This is the body of a 195 mm racing quadcopter; everything else hangs on it. Datum: craft centre, nose −y, z up, mm.

- Motors: four, 97.5 out on the diagonals, on 27.5 seats at z 14. Each has a 9.4 × 2.6 spigot, a 5 hole 8.7 outboard, one M4 screw into an 8 long insert, and leads 8.7 inboard whose 11.5 × 5 plug, its corners rounded by at least 1.6, must pass.
- Blades: 63.5 radius, tips at z 39 to 41.
- Hatch: sealed at z −21 on a 43 radius; a pack 81.8 across its diagonal passes. A 9 × 4.6 tab on the hatch rises to z −7 at the rear, its outer face at y 40.9, and takes a captive M3 thumb screw whose 7.5 head seats at (0, 46.6, −15). Two catches, 11 wide, snap in at x ±48, z −8.
- Equipment: M3 on 30.5 squares at y ±36.8; camera M3s at x ±17, y −7 and 2, z 38.5.
- Lens: 17.5 ball, 43.4 out, 52° up, in a 2 mm O-ring.
- SMA socket at (−33, 7, 32); aerial holder, 35 × 10, at (0, 27, 46).
- Receiver: 12 × 21 × 3.5, taped under a flat ceiling at (0, 18.5, 41).
- Nose stud: 4 × 5 shank, glued in at (0, −46.6, −15).

A crash puts 250 N down on one motor. IP54, wires inside. 300 a year.

Wires inside and IP54 call for one closed hollow body, and at 300 a year I don't want a mould for it. Sintered PA12 gives ball, arms and pods in one piece; the powder leaves by the belly and the lead slots.

The ball's wall is 1.7 mm and the pods' 2 mm. The arms taper from 3.4 mm of wall at the root to 2 mm, following the bending. At 55 mm from the centre, 250 N × 42.5 mm on the bare 20.8 × 22.4 mm oval with a 3 mm wall gives 14 MPa. Blends of 19 mm spread the load into the ball, and an 8 mm deep rim stiffens the 83 mm opening.

Each motor stands on a solid 3.5 mm deck, with a tapering boss below for the long M4 insert and a peg that clocks the seat. The lead slot is 12.5 × 5.8 mm at its narrowest, so the plug passes, and it widens upward so that a soft seal can be wedged in.

CAD program (build123d, mm):

```python
"""Shell."""

import functools
import math
from build123d import *

DIAGONAL = 195
REACH = DIAGONAL / 2
ARM_ANGLES = (135, 225, 45, 315)  # rotors 1 to 4: rear right, front right, rear left, front left
BALL_R, BELLY_ARC_R = 47, 111
WALL, POD_WALL = 1.7, 2
RIM_Z, RIM_R, OPENING_R = -21, 45, 41.5
RIM_T = 8  # a deep ring that ties the roots of the arms together in a crash
ARM_Z = -2
ARM_ROWS = [(30, 13.5, 14.5), (55, 10.4, 11.2), (72, 9.3, 10.2), (REACH, 9.3, 10.2)]  # station, half width, half height
ARM_WALLS = (3.4, 3, 2.3, POD_WALL)  # at those stations; thickest where a crash bends the arm most
ROOT_BLEND, POD_BLEND = 19, 14
POD_R, POD_HALF_H, POD_Z, POD_TOP = 16, 22, 3.7, 14
POD_DECK_T, POD_BOSS_H, POD_BOSS_D, POD_BOSS_ROOT_D, POD_RECESS_H, PEG_D, PEG_H = 3.5, 13.5, 10, 17, 3, 4.6, 2.5
SCOOP_RISE, SCOOP_R, SCOOP_DEPTH, SCOOP_BLEND = 41, 60, 3, 8  # dishes under the front blades
TAIL_ROWS = [(3, 45.5, 4, 15), (12, 46.3, 9, 20), (22, 46.5, 14, 19.5), (32, 46.5, 11.5, 13)]  # station, top, half widths at top and foot
TAIL_FOOT_Z, TAIL_EDGE_R = 26, 3
TAIL_POCKET_W, TAIL_CEILING = 22, 41
PATTERN = 30.5  # the M3 square of flight stacks
BOSS_D, BOSS_Y, DIMPLE_D, SCREW_WALL = 9.5, 36.8, 6.6, 3
CROWN_X, CROWN_YS, CROWN_Z = 17, (-7, 2), 38.5  # the screws of the camera's bracket
STUD_SHANK_D, STUD_SHANK_L, STUD_BOSS_Y = 4, 5, 37.8
SMA_AT, SMA_Z, SMA_WALL, SMA_HOLE, SMA_FLAT_D, SMA_POCKET_D = (-33, 7), 32, 2.5, 6.7, 14, 10.6  # SMA bulkhead, 1/4-36; its 6.5 hole is wider for sintering
LENS_RISE = 52
LENS_CENTRE_R = 43.4
LENS_LIP_D = 17.9
GLAND_D = 20.5
GLAND_W = 2.6
GLAND_MOUTH = -3.3
M3_CLEAR = 3.4
M2_INSERT_D = 3
M4_INSERT_D = 5
PRINT_PLAY = 0.3  # a side, where a sintered face meets another piece
KNOB_Z = -15
KNOB_Y = 46.6
KNOB_D = 7.5
KEEPER_D = 6
KEEPER_Y = 44.9
TAB_W = 9
TAB_T = 4.6
TAB_Y = 40.9
TAB_TOP_Z = -7
KEYWAY_PLAY, KEYWAY_FLARE, KEYWAY_BLOCK_W, KEYWAY_BLOCK_Y = 0.2, 2, 32, 38.5
CATCH_W = 11
CATCH_ARM_X = 48.1
BARB_Z = -8
HOLDER_Y = 27
HOLDER_Z = 46
HOLDER_L = 35
HOLDER_W = 10
HOLDER_SCREW_PITCH = 11
TUBE_SPLAY = 20
AERIAL_AT, AERIAL_RISE, AERIAL_HOLE, FUNNEL_D = (10.1, 26), 50, 2.6, 5.5  # the aerials' ways through the tail
SEAT_SPIGOT_D = 9.4
SEAT_INSERT_L = 8
LEAD_R = 8.7
LEAD_SLOT_L, LEAD_SLOT_W, LEAD_SEAL_T, LEAD_SEAL_GRIP = 12.5, 5.8, 3, 0.3  # the slot passes an MR30 plug
LEAD_IN = 0.3
RX_SIZE = (12, 21, 3.5)
RX_Y = 18.5
FOOT = (Align.CENTER, Align.CENTER, Align.MIN)
HANG = (Align.CENTER, Align.CENTER, Align.MAX)
CORNERS = [(x * PATTERN / 2, z * PATTERN / 2) for z in (1, -1) for x in (1, -1)]


def way(rise, splay=0):
    """A direction toward the tail, risen and splayed by these angles."""
    return Vector(0, 1, 0).rotate(Axis.X, rise).rotate(Axis.Z, -splay)


LENS_AXIS = way(180 - LENS_RISE)
LENS_CENTRE = LENS_AXIS * LENS_CENTRE_R
LENS_PLANE = Plane(LENS_CENTRE, x_dir=(1, 0, 0), z_dir=LENS_AXIS)
SCOOPS = [Plane(axis * (BALL_R - SCOOP_DEPTH), z_dir=axis) for axis in (way(SCOOP_RISE, side * 135) for side in (1, -1))]
AERIAL_PLANES = [Plane((side * AERIAL_AT[0], AERIAL_AT[1], HOLDER_Z), z_dir=way(AERIAL_RISE, side * TUBE_SPLAY)) for side in (1, -1)]
POD_PLACES = [Rot(0, 0, angle) * Pos(REACH, 0, POD_TOP) for angle in ARM_ANGLES]
CROWN_BOSSES = [Pos(side * CROWN_X, y, CROWN_Z) for side in (1, -1) for y in CROWN_YS]
HOLDER_SCREWS = [Pos(side * HOLDER_SCREW_PITCH / 2, HOLDER_Y, HOLDER_Z) for side in (1, -1)]


def facing(side, y, spots=CORNERS):
    """Places on the front (-1) or rear (1) of the ball, y from its centre, that look outward."""
    return [Pos(x, side * y, z) * Rot(-90 * side, 0, 0) for x, z in spots]


BOSSES = facing(-1, BOSS_Y) + facing(1, BOSS_Y) + CROWN_BOSSES
DIMPLES = [boss * Pos(0, 0, SCREW_WALL) for boss in BOSSES]
KNOB, STUD = (facing(side, KNOB_Y, [(0, KNOB_Z)])[0] for side in (1, -1))


@functools.cache
def skin(inner):
    """Ball, arms and pods blended into one body, to the outer or the inner face of the wall."""
    wall, pod_wall, *arm_walls = (t if inner else 0 for t in (WALL, POD_WALL, *ARM_WALLS))
    with BuildPart() as limb:
        for (station, wide, high), arm_wall in zip(ARM_ROWS, arm_walls):
            with BuildSketch(Plane.YZ.offset(station)), Locations((0, ARM_Z)):
                Ellipse(high - arm_wall, wide - arm_wall, rotation=270)
        loft()
        with BuildSketch(Plane.XZ.shift_origin((REACH, 0, POD_Z))):
            Ellipse(POD_R - pod_wall, POD_HALF_H - pod_wall)
            split(bisect_by=Plane.YZ)
        revolve(axis=Axis((REACH, 0, 0), (0, 0, 1)))
        fillet([e for e in limb.edges() if e.is_closed and REACH - 20 < e.center().X < REACH - 5], POD_BLEND + pod_wall)
    with BuildPart() as scoop:
        with BuildSketch(Plane.XZ):
            with BuildLine():
                dish = CenterArc((0, SCOOP_R), SCOOP_R + wall, -90, 15)
                Polyline(dish @ 1, ((dish @ 1).X, 6), (0, 6), dish @ 0)
            make_face()
        revolve(axis=Axis.Z)
    with BuildPart() as body:
        with BuildSketch(Plane.XZ):
            with BuildLine():
                dome = CenterArc((0, 0), BALL_R - wall, 0, 90)
                belly = CenterArc((BALL_R - BELLY_ARC_R, 0), BELLY_ARC_R - wall, 0, -22)
                Polyline(belly @ 1, (0, (belly @ 1).Y), dome @ 1)
            make_face()
        revolve(axis=Axis.Z)
        with PolarLocations(0, 4, 45):
            add(limb.part)
        roots = [e for e in body.edges(Select.NEW) if e.geom_type != GeomType.CIRCLE and math.hypot(e.center().X, e.center().Y) < BALL_R + 1]
        fillet(roots, ROOT_BLEND + wall)
        with Locations(*SCOOPS):
            add(scoop.part, mode=Mode.SUBTRACT)
        fillet(body.edges(Select.NEW), SCOOP_BLEND - wall)
    return body.part


def shell_room():
    """The hollow of the shell, less the rim, motor decks and bosses that stand into it."""
    with BuildPart() as room:
        add(skin(True))
        with Locations((0, 0, RIM_Z + RIM_T)):
            Cylinder(BALL_R + ROOT_BLEND, BALL_R, align=HANG, mode=Mode.SUBTRACT)
        # Pocket in the tail, with a flat ceiling for the receiver
        with Locations((0, RX_Y, TAIL_CEILING)):
            Box(RX_SIZE[0] + 2, RX_SIZE[1] + 1, 6, align=FOOT, mode=Mode.SUBTRACT)
        with BuildSketch(Plane.XY.offset(TAIL_CEILING)), Locations((0, RX_Y)):
            RectangleRounded(TAIL_POCKET_W, RX_SIZE[1] + 2, 4)
        extrude(amount=-12)
        with Locations(*POD_PLACES):
            with Locations((0, 0, -POD_DECK_T)):
                Cylinder(POD_R, POD_HALF_H, align=FOOT, mode=Mode.SUBTRACT)
                Cone(POD_BOSS_D / 2, POD_BOSS_ROOT_D / 2, POD_BOSS_H - POD_DECK_T, align=HANG, mode=Mode.SUBTRACT)
        with Locations((*SMA_AT, SMA_Z - SMA_WALL)):
            Cylinder(SMA_FLAT_D / 2 + 3.5, 15, align=FOOT, mode=Mode.SUBTRACT)
            Cylinder(SMA_POCKET_D / 2, 15, align=HANG)
        with Locations(LENS_PLANE.offset(GLAND_MOUTH)):
            Cone(GLAND_D / 2 + 1.5, GLAND_D / 2 + 5.5, 8, align=FOOT, mode=Mode.SUBTRACT)
        with Locations((0, 0, RIM_Z + RIM_T + 0.5)):
            Cylinder(OPENING_R, 2 * RIM_T, align=HANG)
        with Locations(*BOSSES):
            Cylinder(BOSS_D / 2, 12, align=FOOT, mode=Mode.SUBTRACT)
        # The block of the hatch's keyway; the stud's boss stands in the way of a hatch that is turned round
        with Locations((0, KEYWAY_BLOCK_Y, RIM_Z - RIM_T)):
            Box(KEYWAY_BLOCK_W, 10, KNOB_Z + BOSS_D / 2 - RIM_Z + RIM_T, align=(Align.CENTER, Align.MIN, Align.MIN), mode=Mode.SUBTRACT)
        with Locations(*facing(-1, STUD_BOSS_Y, [(0, KNOB_Z)])):
            Cylinder(KNOB_D / 2, 12, align=FOOT, mode=Mode.SUBTRACT)
    return room.part


room = shell_room()
with BuildPart() as lead_slot:
    with BuildSketch(), Locations((-LEAD_R, 0)):
        SlotOverall(LEAD_SLOT_L + LEAD_SEAL_GRIP, LEAD_SLOT_W + LEAD_SEAL_GRIP, rotation=90)
    extrude(amount=-LEAD_SEAL_T, taper=math.degrees(math.atan(LEAD_SEAL_GRIP / 2 / LEAD_SEAL_T)))
    extrude(lead_slot.faces().sort_by(Axis.Z)[0], amount=POD_BOSS_H - LEAD_SEAL_T)
with BuildPart() as shell:
    add(skin(False))
    split(bisect_by=Plane.XY.offset(RIM_Z))
    with Locations(*POD_PLACES):
        Cylinder(POD_R + 6, POD_HALF_H, align=FOOT, mode=Mode.SUBTRACT)
    # Tail hump, with the shelf for the antenna holder
    for station, top, crown, foot in TAIL_ROWS:
        with BuildSketch(Plane.XZ.offset(-station)) as section:
            Polygon((-foot, TAIL_FOOT_Z), (foot, TAIL_FOOT_Z), (crown, top), (-crown, top), align=None)
            fillet(section.vertices().group_by(Axis.Y)[-1], TAIL_EDGE_R)
    loft()
    with Locations((0, HOLDER_Y, HOLDER_Z)):
        Box(HOLDER_L, HOLDER_W + 2 * PRINT_PLAY, 10, align=FOOT, mode=Mode.SUBTRACT)
    with Locations((*SMA_AT, SMA_Z)):
        Cone(SMA_FLAT_D / 2 + 1.5, SMA_FLAT_D / 2 - 0.3, 16, align=HANG)
        Cone(SMA_FLAT_D / 2 - 0.8, SMA_FLAT_D / 2 + 4, 12, align=FOOT, mode=Mode.SUBTRACT)
    # Seats of the thumb screw and the nose stud, and the ramps that the catches snap over
    with Locations(KNOB, STUD):
        Cylinder(KNOB_D / 2 + 0.5, 4, align=HANG)
    with BuildSketch(Plane.XZ):
        Polygon((RIM_R, BARB_Z - 7), (CATCH_ARM_X - 0.1, BARB_Z - 0.8), (CATCH_ARM_X - 0.1, BARB_Z), (RIM_R, BARB_Z), align=None)
        mirror(about=Plane.YZ)
    extrude(amount=CATCH_W / 2 - 1, both=True)
    add(room, mode=Mode.SUBTRACT)
    # Each pod's deck has a recess and an insert for the motor's seat, a peg that clocks it, and a tapered slot for the leads' seal
    with Locations(*POD_PLACES):
        Hole(SEAT_SPIGOT_D / 2 + PRINT_PLAY / 2, POD_RECESS_H)
        Hole(M4_INSERT_D / 2, POD_RECESS_H + SEAT_INSERT_L + 1)
        add(lead_slot.part, mode=Mode.SUBTRACT)
        with Locations((LEAD_R, 0, 0)):
            Cone(PEG_D / 2, PEG_D / 2 - LEAD_IN, PEG_H, align=FOOT)
    # Screw dimples: four at the nose for the carrier, four at the rear for the stack, four in the crown for the camera
    with Locations(*DIMPLES):
        Cone(DIMPLE_D / 2, DIMPLE_D / 2 + 1, 9, align=FOOT, mode=Mode.SUBTRACT)
        Hole(M3_CLEAR / 2, SCREW_WALL + 1)
    with Locations(STUD):
        Hole(STUD_SHANK_D / 2 + 0.1, STUD_SHANK_L + 1)
    # Keyway for the hatch's tab, flared at the mouth, and the thumb screw's hole with room for its retaining washer
    half, floor = TAB_W / 2 + KEYWAY_PLAY, TAB_Y + KEYWAY_PLAY
    for z, flare, back in ((RIM_Z, KEYWAY_FLARE, OPENING_R), (RIM_Z + 2 * KEYWAY_FLARE, 0, floor), (TAB_TOP_Z, 0, floor)):
        with BuildSketch(Plane.XY.offset(z)), Locations((0, back)):
            Rectangle(2 * (half + flare), TAB_T, align=(Align.CENTER, Align.MAX))
    loft(ruled=True, mode=Mode.SUBTRACT)
    with Locations(KNOB):
        Hole(M3_CLEAR / 2, 8)
    with Locations(*facing(1, KEEPER_Y, [(0, KNOB_Z)])):
        Cylinder(KEEPER_D / 2 + PRINT_PLAY, 6, align=HANG, mode=Mode.SUBTRACT)
    with Locations((*SMA_AT, SMA_Z)):
        Hole(SMA_HOLE / 2, SMA_WALL + 1)
    # Lens opening: a lip that follows the ball, and behind it the bore for the O-ring and the camera's cradle
    with Locations(LENS_PLANE):
        Sphere(LENS_LIP_D / 2, mode=Mode.SUBTRACT)
        with Locations((0, 0, GLAND_W / 2)):
            Cylinder(GLAND_D / 2, GLAND_W / 2 - GLAND_MOUTH, align=HANG, mode=Mode.SUBTRACT)
        with Locations((0, 0, GLAND_MOUTH)):
            Cone(GLAND_D / 2 + 0.5, GLAND_D / 2, 0.8, align=FOOT, mode=Mode.SUBTRACT)
    with Locations(*HOLDER_SCREWS):
        Hole(M2_INSERT_D / 2, 4)
    # The aerials' ways, with a funnel at the inner end
    with Locations(*AERIAL_PLANES):
        Cylinder(AERIAL_HOLE / 2, 8, mode=Mode.SUBTRACT)
        with Locations((0, 0, -4)):
            Cone(FUNNEL_D / 2, AERIAL_HOLE / 2, 5, align=HANG, mode=Mode.SUBTRACT)

result = shell.part
```
